This box holds a servo motor's electronics behind and above it; IP55, 5,000 a year. Zero is the motor's rear face on its axis.

The motor has a 36.88 x 2.5 mm pilot and four M4 threads on a 23.5 mm radius at 45°; ahead of zero it reaches 29.3 mm up and to each side, with its corners cut back in a shallow V, from 17.5 mm off the middle of each flat in to a root 20.6 mm up and across. Rubber gaskets seal the box to its top and its rear face. Four 16.5 x 45 mm capacitors, in a 2 x 2 block 51.5 mm up, start at -28 mm; their holder takes M3 screws at 17 mm, ±21.5 mm across. The control board at 33 mm takes two more, 9.5 mm down. A cover closes the box at 43 mm: M4 screws at ±24.8 mm, 79 mm up and 25 mm down. Modules drop in from above at 13.4 mm: 57 mm recess, 51 mm liner, its floor 70 mm up and held by two M2.5 posts at ±19.3 mm across. An M3 earth post screws into the box's front at -42 mm, 64 mm up. Neighbours stand at 66 mm pitch, the bed 33 mm down. Plugs 110 mm up pull 100 N.

One casting has to reach forward over the motor, open to the rear for the boards and open upward for the module. I die-cast it in A380: a core forms the inside from the rear and a slide the module bay.

The box is 60 mm wide and 114 mm high at the cover. At full width it overlaps the motor by 19 mm. Further forward only a 41 mm wide nose goes on, because the capacitors need no more. Ribs grown from the walls end at the holder's and the board's stations, so their screws go in from the rear.

A 3.5 mm front wall, bored to 37 mm, takes the motor's pilot, and its four screws sit inside. Pulling the plugs loads each upper one by less than 200 N. Two rails carry the liner. The 57 mm recess leaves a rim of only about 1 mm at the sides, which I accept to stay at 60 mm.

CAD program (CadQuery, mm):

```python
"""Electronics housing. Z runs to the rear along the motor's axis and Y up; the motor's rear face, the brief's zero, is at Z = 128."""

import math
import cadquery as cq

STOCK = 0.5  # machining stock on the die castings
PITCH = {2: 0.4, 2.5: 0.45, 3: 0.5, 4: 0.7, 5: 0.8}  # ISO metric coarse
CLEAR = {2: 2.4, 2.5: 2.9, 3: 3.4, 4: 4.5}  # clearance holes
MOTOR_END = 128
CORE_DRAFT = 1.4
POCKET_DRAFT = 3
REAR_PILOT_D = 37
WIDTH, HEIGHT, BOX_Y = 60, 114, 27
BOX_FRONT, BOX_STEP, SEAM = 109, MOTOR_END, 171
SIDE_DRAFT, TOP_DRAFT, BOX_R, CHIN_R = 1, 1.5, 1.6, 1
BEVEL_L, BEVEL_W = 2.4, 3
WALL, ROOF, STEP_WALL = 3, 5.5, 3.5
NOSE_FRONT, NOSE_LEAN, NOSE_W, NOSE_TOP, NOSE_DRAFT, NOSE_R = 82, 10, 41, 79, 2, 1.3
SADDLE_TOP = 30.3
SADDLE_W = 21
SKIRT_Y = 19.3
SKIRT_X = 24
BAY_AT, BAY_D, BAY_LEDGE, BAY_BORE = 141.4, 57, 80.4, 51
BAY_FLOOR, RAIL_T, RAIL_X, RAIL_END, BAY_POST_X = 70, 4, 16.8, 148, 19.3
WINDOW_D = 51
FIX_R = 23.5
FIX_BOSS_D = 8
POST_Y = 64
POST_SEAT = 86
POST_BOSS_D = 9
POST_BOSS_END = 95
CORNER_X = 24.8
CORNER_Y = 52
CORNER_WALL = 3.4
COVER_TAP = 7.5
CAN_Y = 51.5
HOLDER_AT = 145
HOLDER_T = 2
BOARD_BOSS_D = 7
STANDOFF_L = 14
CONTROL_AT = HOLDER_AT + HOLDER_T + STANDOFF_L
CONTROL_HOLE_X, CONTROL_HOLE_Y = 21.5, -9.5
SMALL_TAP = 6.5
HOLDER_TAP = 7
POST_TAP = 6.5


def tan(degrees):
    return math.tan(math.radians(degrees))


def polar(radius, degrees):
    return radius * math.cos(math.radians(degrees)), radius * math.sin(math.radians(degrees))


def station(z):
    return cq.Plane(origin=(0, 0, z), xDir=(1, 0, 0), normal=(0, 0, 1))


def level(y):
    """A level plane that looks up; its own x is the station, its own y runs across."""
    return cq.Plane(origin=(0, y, 0), xDir=(0, 0, 1), normal=(0, 1, 0))


def side(z=0):
    """An upright plane along the shaft that looks toward -X; its own x runs to the rear from z."""
    return cq.Plane(origin=(0, 0, z), xDir=(0, 0, 1), normal=(-1, 0, 0))


def facing_front(x, y, z):
    return cq.Plane(origin=(x, y, z), xDir=(1, 0, 0), normal=(0, 0, -1))


def outline(points, plane):
    """A closed wire through (x, y) or (x, y, corner radius)."""
    wire = cq.Workplane(plane)
    for i, (x, y, *rest) in enumerate(points):
        radius = rest[0] if rest else 0
        corner = cq.Vector(x, y)
        a = (corner - cq.Vector(*points[i - 1][:2])).normalized()
        b = (cq.Vector(*points[(i + 1) % len(points)][:2]) - corner).normalized()
        half_turn = a.getAngle(b) / 2
        start = corner - a * (radius * math.tan(half_turn))
        wire = wire.lineTo(start.x, start.y) if i else wire.moveTo(start.x, start.y)
        if radius:
            middle = corner + (b - a).normalized() * (radius / math.cos(half_turn) - radius)
            end = corner + b * (radius * math.tan(half_turn))
            wire = wire.threePointArc((middle.x, middle.y), (end.x, end.y))
    return wire.close()


def loft(*sections):
    return cq.Workplane(obj=cq.Solid.makeLoft([section.val() for section in sections], True))


def inset(corners, amount):
    """The same anticlockwise outline, moved inward."""
    moved = []
    for before, (x, y, radius), after in zip(corners[-1:] + corners[:-1], corners, corners[1:] + corners[:1]):
        a = (cq.Vector(x, y) - cq.Vector(*before[:2])).normalized()
        b = (cq.Vector(*after[:2]) - cq.Vector(x, y)).normalized()
        shift = cq.Vector(-a.y - b.y, a.x + b.x) * (amount / (1 + a.dot(b)))
        moved.append((x + shift.x, y + shift.y, radius - math.copysign(1, a.cross(b).z) * amount))
    return moved


def drafted(corners, z0, z1, draft):
    """The two ends of a loft that narrows from z0 to z1."""
    return [outline(corners, station(z0)), outline(inset(corners, abs(z1 - z0) * tan(draft)), station(z1))]


def turned(points, plane):
    """A round piece from its (diameter, height) corners, revolved about the plane's own y."""
    return outline([(d / 2, h) for d, h in points], plane).revolve(360, (0, 0, 0), (0, 1, 0))


def blind_hole(thread, tapped):
    """A tapped hole that goes down from the origin: the thread, the drill's run-on and its point."""
    drill, drilled = thread - PITCH[thread], tapped + 2 * PITCH[thread]
    return turned([(0, 1), (thread, 1), (thread, -tapped), (drill, -tapped), (drill, -drilled), (0, -drilled - drill / 2 * tan(20))], cq.Plane.named("XZ"))


def mirrored(points):
    """A symmetric outline from its right half."""
    return points + [(-x, *rest) for x, *rest in reversed(points)]


FIXINGS = [polar(FIX_R, 45 + 90 * k) for k in range(4)]
CORNERS = [(sx * CORNER_X, BOX_Y + sy * CORNER_Y) for sx, sy in ((1, 1), (-1, 1), (-1, -1), (1, -1))]
HOLDER_SCREWS, CONTROL_BOSSES = ([(x, y) for x in (-CONTROL_HOLE_X, CONTROL_HOLE_X)] for y in (CAN_Y, CONTROL_HOLE_Y))


def box_half(z):
    """Half width and half height of the housing at a station."""
    return WIDTH / 2 - (SEAM - z) * tan(SIDE_DRAFT), HEIGHT / 2 - (SEAM - z) * tan(TOP_DRAFT)


def rectangle(z, half_width, bottom, top):
    return outline(mirrored([(half_width, bottom), (half_width, top)]), station(z))


def box_section(z):
    x, y = box_half(z)
    return rectangle(z, x, BOX_Y - y, BOX_Y + y)


def room_corners():
    """The housing's inside at the seam, with a screw boss in each corner."""
    x, top, bottom, boss = WIDTH / 2 - WALL, BOX_Y + HEIGHT / 2 - ROOF, BOX_Y - HEIGHT / 2 + WALL, CORNER_WALL
    high, low, knee = BOX_Y + CORNER_Y - boss, BOX_Y - CORNER_Y + boss, CORNER_X - boss * tan(22.5)
    return mirrored([(CORNER_X - boss, bottom, 2), (CORNER_X - boss, low, 3.2), (x, low, 2), (x, high, 2), (knee, high, boss), (knee - top + high, top, 2)])


def saddle_section(z):
    """What the motor and its gasket take out of the housing's front."""
    grow = (BOX_STEP - z) * tan(TOP_DRAFT)
    return outline(mirrored([(WIDTH, -HEIGHT / 2), (WIDTH, SKIRT_Y + grow), (SKIRT_X + grow, SKIRT_Y + grow, 2.5), (SADDLE_W + grow, SADDLE_TOP + grow, 2)]), station(z))


def nose_face(y):
    return NOSE_FRONT + (y - SADDLE_TOP) * tan(NOSE_LEAN)


def nose_section(z, wall=0.0):
    fall = (BOX_FRONT - z) * tan(NOSE_DRAFT)
    bottom = SADDLE_TOP + (BOX_STEP - z) * tan(TOP_DRAFT) + WALL + 0.2 if wall else SKIRT_Y
    return rectangle(z, NOSE_W / 2 - fall - wall, bottom, NOSE_TOP - fall - wall)


def behind_nose_plane(wall=0.0):
    """All that lies to the rear of the nose's leaning face."""
    plane = cq.Plane(origin=(0, SADDLE_TOP, NOSE_FRONT + wall), xDir=(1, 0, 0), normal=(0, -tan(NOSE_LEAN), 1))
    return cq.Workplane(plane).rect(200, 200).extrude(100)


def box_body(rear):
    """The housing's outside with its nose, before the saddle is cut."""
    x, y = box_half(BOX_FRONT)
    nose = (
        loft(nose_section(NOSE_FRONT - 5), nose_section(BOX_FRONT + 1))
        .intersect(behind_nose_plane())
        .edges()
        .filter(lambda e: e.Center().y > SKIRT_Y + 1 and e.Center().z < BOX_FRONT)
        .fillet(NOSE_R)
    )
    lean = rear - SEAM
    rear_section = rectangle(rear, WIDTH / 2 + lean * tan(SIDE_DRAFT), BOX_Y - HEIGHT / 2 - lean * tan(TOP_DRAFT), BOX_Y + HEIGHT / 2 + lean * tan(TOP_DRAFT))
    body = loft(box_section(BOX_FRONT), rear_section).edges().filter(lambda e: e.BoundingBox().zlen > 1).fillet(BOX_R)
    for s in (-1, 1):  # bevels round the front
        bevel = outline([(BOX_FRONT, s * (x - BEVEL_W)), (BOX_FRONT + 2 * BEVEL_L, s * (x + BEVEL_W)), (BOX_FRONT, s * (x + BEVEL_W))], level(0))
        body = body.cut(bevel.extrude(HEIGHT, both=True))
    top = BOX_Y + y
    bevel = outline([(BOX_FRONT, top - BEVEL_W), (BOX_FRONT + 2 * BEVEL_L, top + BEVEL_W), (BOX_FRONT, top + BEVEL_W)], side())
    body = body.cut(bevel.extrude(WIDTH, both=True)).union(nose)
    for s in (-1, 1):  # blends at the nose's root
        blend = outline([(BOX_FRONT + 1, s * (NOSE_W / 2 - 1)), (BOX_FRONT + 1, s * (NOSE_W / 2 + NOSE_R + 0.2)), (BOX_FRONT, s * (NOSE_W / 2 + NOSE_R + 0.2)), (BOX_FRONT, s * NOSE_W / 2, NOSE_R),
                         (BOX_FRONT - 2, s * (NOSE_W / 2 - 2 * tan(NOSE_DRAFT))), (BOX_FRONT - 2, s * (NOSE_W / 2 - 1))], level(SKIRT_Y))
        body = body.union(blend.extrude(NOSE_TOP - NOSE_R - SKIRT_Y))
    return body


def window_section():
    """The opening to the motor: four lugs reach in to its pilot."""
    return (
        cq.Sketch()
        .circle(WINDOW_D / 2)
        .parray(FIX_R, 45, 360, 4)
        .rect(2 * FIX_R - REAR_PILOT_D + 3, FIX_BOSS_D + 1, mode="s")
        .reset()
        .circle(REAR_PILOT_D / 2 - STOCK)
        .clean()
        .reset()
        .vertices()
        .filter(lambda v: math.hypot(v.X, v.Y) > FIX_R)
        .fillet(1.2)
        .reset()
    )


def housing_room():
    """All that the core forms."""
    front, step, rear = BOX_FRONT + WALL, BOX_STEP + STEP_WALL, SEAM + STOCK
    floor = SADDLE_TOP + WALL + (BOX_STEP - front) * tan(TOP_DRAFT)
    nose = (
        loft(nose_section(NOSE_FRONT, WALL - 0.3), nose_section(front + 1, WALL - 0.3))
        .intersect(behind_nose_plane(WALL))
        .edges()
        .filter(lambda e: e.Center().z < front)
        .fillet(1.5)
    )
    # boss behind the earth post
    nose = nose.cut(cq.Workplane(station(NOSE_FRONT)).moveTo(0, POST_Y).circle(POST_BOSS_D / 2 - 0.5).extrude(POST_BOSS_END - NOSE_FRONT, taper=POCKET_DRAFT))

    room = (
        loft(*drafted(room_corners(), rear, front, CORE_DRAFT))
        .faces("<Z")
        .edges()
        .fillet(0.5)
        .cut(rectangle(front, WIDTH, -HEIGHT / 2, floor).extrude(step - front, taper=TOP_DRAFT))
        .union(nose)
    )
    rail = RAIL_END - NOSE_FRONT
    rails = (  # rails under the bay liner
        cq.Sketch()
        .push([(s * (RAIL_X + 7), BAY_FLOOR - RAIL_T / 2) for s in (-1, 1)])
        .rect(14 + 2 * rail * tan(CORE_DRAFT), RAIL_T + STOCK + 2 * rail * tan(CORE_DRAFT))
        .reset()
        .vertices()
        .fillet(1.8)
        .reset()
    )
    room = room.cut(cq.Workplane(station(NOSE_FRONT)).placeSketch(rails).extrude(rail, taper=CORE_DRAFT))
    room = room.union(cq.Workplane(facing_front(0, 0, step)).placeSketch(window_section()).extrude(STEP_WALL + STOCK, taper=POCKET_DRAFT))
    for places, foot, tip in ((HOLDER_SCREWS, NOSE_FRONT, HOLDER_AT), (CONTROL_BOSSES, BOX_STEP - 1, CONTROL_AT)):  # ribs for the capacitor holder and the control board
        thick = BOARD_BOSS_D + 2 * (tip - foot) * tan(CORE_DRAFT)
        ribs = (
            cq.Workplane(station(foot))
            .pushPoints([(x + math.copysign(3, x), y) for x, y in places])
            .slot2D(6 + thick, thick)
            .extrude(tip - foot, taper=CORE_DRAFT)
        )
        room = room.cut(ribs)
    return room


def bay_plug():
    """The bay as its slide casts it."""
    top, ledge, low = BOX_Y + HEIGHT / 2 + 1, BAY_LEDGE + STOCK, BOX_Y + CORNER_Y - CORNER_WALL - 2.5
    return turned([(0, top), (BAY_D - STOCK, top), (BAY_D - 2 * STOCK, ledge), (BAY_BORE - STOCK, ledge), (BAY_BORE - 3 * STOCK, low), (0, low)], side(BAY_AT))


def housing_outside():
    body = box_body(SEAM + STOCK).cut(loft(saddle_section(NOSE_FRONT - 6), saddle_section(BOX_STEP)))
    chin, under = (BOX_Y - box_half(z)[1] for z in (BOX_STEP, BOX_STEP + 2 * CHIN_R))  # blend along the lower front edge
    blend = outline([(BOX_STEP, chin + 2 * CHIN_R), (BOX_STEP - 1, chin + 2 * CHIN_R), (BOX_STEP - 1, under - 1), (BOX_STEP + 2 * CHIN_R, under - 1),
                     (BOX_STEP + 2 * CHIN_R, under), (BOX_STEP, chin, CHIN_R)], side())
    body = body.cut(blend.extrude(WIDTH, both=True))
    # seat of the earth post
    root = nose_face(POST_Y + POST_BOSS_D)
    seat = cq.Workplane(facing_front(0, POST_Y, root)).circle(POST_BOSS_D / 2 + 0.2).extrude(root - POST_SEAT, taper=POCKET_DRAFT)
    return body.union(seat)


def housing_casting():
    return housing_outside().cut(housing_room()).cut(bay_plug())


top = BOX_Y + HEIGHT / 2 + 1
housing = (
    housing_casting()
    .cut(cq.Workplane(station(SEAM)).rect(200, 300).extrude(10))
    .cut(cq.Workplane(station(BOX_STEP - 1)).circle(REAR_PILOT_D / 2).extrude(STEP_WALL + 2))
    .cut(cq.Workplane(station(BOX_STEP)).pushPoints(FIXINGS).circle(CLEAR[4] / 2).extrude(STEP_WALL))
)
for diameter, floor in ((BAY_D, BAY_LEDGE), (BAY_BORE, BAY_FLOOR)):
    housing = housing.cut(cq.Workplane(level(floor)).moveTo(BAY_AT, 0).circle(diameter / 2).extrude(top - floor))
housing = housing.cut(
    cq.Workplane(level(BAY_FLOOR)).pushPoints([(BAY_AT, -BAY_POST_X), (BAY_AT, BAY_POST_X)]).circle(2.5 / 2).extrude(-RAIL_T - 2)
)
for places, z, thread, tapped in ((CORNERS, SEAM, 4, COVER_TAP), (HOLDER_SCREWS, HOLDER_AT, 3, HOLDER_TAP), (CONTROL_BOSSES, CONTROL_AT, 3, SMALL_TAP)):
    for x, y in places:
        housing = housing.cut(blind_hole(thread, tapped).translate((x, y, z)))
housing = housing.cut(blind_hole(3, POST_TAP).rotate((0, 0, 0), (1, 0, 0), 180).translate((0, POST_Y, POST_SEAT)))

result = housing
```
